- Holds a hooked latch on the rear of a mechanism plate and lets it swing by about 8°.
- Datum: the plate's rear face. The plate is 4 mm thick, with a reamed Ø12 hole.
- Front of the plate: room for a 2 mm washer and an M10 lock nut.
- On the rear face lies a shim, 16 × 22 × 1. The latch follows, 4 mm thick with a Ø16 bore, and needs 0.2 mm of end play.
- The latch catches a pin 124.5 mm from the pivot and must not tilt off it.
- Load: blows of up to 5.9 kN (estimated) in the latch's plane, across the pivot.
- Indoor, greased at assembly.
- Quantity: 2,000 a year.

The blow acts 3 mm off the plate: 5.9 kN × 3 mm = 17.7 N·m. On the Ø11.92 spigot that is 106 MPa in bending, plus 53 MPa of mean shear. I take quenched and tempered 42CrMo4 for shock, and it needs no hardening afterwards.

The latch turns on a Ø15.8 journal, 5.2 mm long: shim, latch and 0.2 mm of play. The journal's shoulder seats on the plate, so the nut clamps the stud and never the latch. The spigot is 3.7 mm long and stays inside the 4 mm plate, so the washer bears on the plate itself.

Tilt is held by a wide head, Ø35. With 0.2 mm of play between head and shim the hook can wander by about 1 mm.

Every diameter steps down from the head, so the stud is turned and threaded in one chucking and then parted off.

A plain round head gives a spanner no hold: the spigot has 0.08 mm of play in the plate, so the stud turns with the lock nut. The head therefore has two milled flats, 32 mm across; they leave the hook's wander at about 1 mm.

The model, in FreeCAD:

```python
"""Latch pivot. The earthing latch swings between a shim and its wide head, which keep it from tilting."""

import FreeCAD as App
import Part
from FreeCAD import Vector

RUN = 0.08
LOOSE = 0.2  # play in holes that are left as cut, or hardened and plated afterwards
PLATE_T = 4
MIDDLE_DEPTH = 118
STUD_D = 12
STUD_SEAT_L = PLATE_T - 0.3
STUD_THREAD = (10, 20)
END_PLAY = 0.2
LATCH_DEPTHS = (103, 113)
LATCH_BORE = 16
PIVOT_FLANGE_D = 35
PIVOT_FLATS = 32  # across the head, for the spanner that holds the stud while its lock nut is tightened


def stepped(start, *steps):
    """A turned body along z from start; each step is (diameter, the z at which it ends)."""
    cylinders, z = [], start
    for diameter, end in steps:
        cylinders.append(Part.makeCylinder(diameter / 2, end - z, Vector(0, 0, z)))
        z = end
    return cylinders[0].multiFuse(cylinders[1:]).removeSplitter().Solids[0]


def end_edge(body, end):
    """The outer edge of a turned body's lower (0) or upper (-1) end."""
    circles = [e for e in body.Edges if isinstance(e.Curve, Part.Circle)]
    return sorted(circles, key=lambda e: e.CenterOfMass.z)[end]


def stud(*steps):
    """A turned stud that stands on the middle plate, held by an M10 lock nut."""
    piece = stepped(-STUD_THREAD[1], (STUD_THREAD[0], -STUD_SEAT_L), (STUD_D - RUN, 0), *steps)
    return piece.makeChamfer(1, [end_edge(piece, 0), end_edge(piece, -1)])


pivot = stud((LATCH_BORE - LOOSE, MIDDLE_DEPTH - LATCH_DEPTHS[1] + END_PLAY), (PIVOT_FLANGE_D, 9))
between_flats = Part.makeBox(
    PIVOT_FLATS, 2 * PIVOT_FLANGE_D, 2 * PIVOT_FLANGE_D, Vector(-PIVOT_FLATS / 2, -PIVOT_FLANGE_D, -PIVOT_FLANGE_D)
)
result = pivot.common(between_flats).Solids[0]
Part.show(result)
```
